Each propeller motor of a small drone has its magnets turning outside a fixed winding. This part is the fixed core that holds winding and bearings. Heights are from the mounting face, in mm.

- Four M3 screws on a 19 circle come up through the seat and reach 3.0 above the face.
- Two bearings, 4 x 9 x 4, lie at 1 to 5 and 10 to 14. The shaft pulls the lower one upwards with 18 N.
- The winding's steel core, 11 bore and 8 high, is bonded on at 6 to 14. Peak torque is 0.29 N m.
- Coils and the turning magnet ring begin at 4.1; nothing wide may stand higher.
- The seat below is 30 across.
- Three leads and cooling air must get past.

1,200 are needed a year.

Bearings and winding must share one axis, so the part is turned from 7075 bar; the feet are then milled free, drilled and tapped.

The foot is 29 mm across and 3.5 mm high. That takes the 3.0 mm of screw and stays 0.6 mm under the coils. Four 12 mm scallops between the screws let leads and air through. A 13 mm shoulder sets the winding's height at 6 mm.

The tube above it is 10.96 mm across, which leaves 0.02 mm a side for adhesive. Peak torque loads that bond to only 0.2 MPa: 290 / 5.48 = 53 N over 275 mm².

Inside, both seats are 8.99 mm for a light press on the 9 mm bearings. Between them a 7.6 mm bore leaves a shoulder for each, and the lower shoulder takes the 18 N. The tube wall at the upper seat is about 1 mm.

The model, in CadQuery:

```python
"""Motor base."""

import cadquery as cq

FOOT_D, FOOT_H, FOOT_PCD, SCALLOP_D, SCALLOP_AT = 29, 3.5, 19, 12, 14  # four M3 on a 19 mm circle
TUBE_D, TUBE_SHOULDER, TUBE_BORE = 10.96, 13, 7.6
BEARING_D = 9
BEARING_W = 4
BEARING_ZS = (1, 10)
BEARING_SEAT = BEARING_D - 0.01  # N7
STACK_LOW = 6
STACK_H = 8
STACK_TOP = STACK_LOW + STACK_H
EDGE = 0.3

low, high = BEARING_ZS[0] + BEARING_W, BEARING_ZS[1]
seat, tube = BEARING_SEAT / 2, TUBE_D / 2
base = (
    cq.Workplane("XZ")
    .polyline([
        (seat + EDGE, 0), (FOOT_D / 2, 0), (FOOT_D / 2, FOOT_H), (TUBE_SHOULDER / 2, FOOT_H), (TUBE_SHOULDER / 2, STACK_LOW), (tube, STACK_LOW),
        (tube, STACK_TOP - EDGE), (tube - EDGE, STACK_TOP), (seat + EDGE, STACK_TOP), (seat, STACK_TOP - EDGE), (seat, high), (TUBE_BORE / 2, high),
        (TUBE_BORE / 2, low), (seat, low), (seat, EDGE)])
    .close()
    .revolve(360, (0, 0, 0), (0, 1, 0))
)
# air and the leads pass between the four feet
scallops = cq.Workplane("XY").polarArray(SCALLOP_AT, 0, 360, 4).circle(SCALLOP_D / 2).extrude(FOOT_H)
foot_holes = cq.Workplane("XY").polarArray(FOOT_PCD / 2, 45, 360, 4).circle(1.5).extrude(FOOT_H)  # tapped M3

result = base.cut(scallops).cut(foot_holes)
```
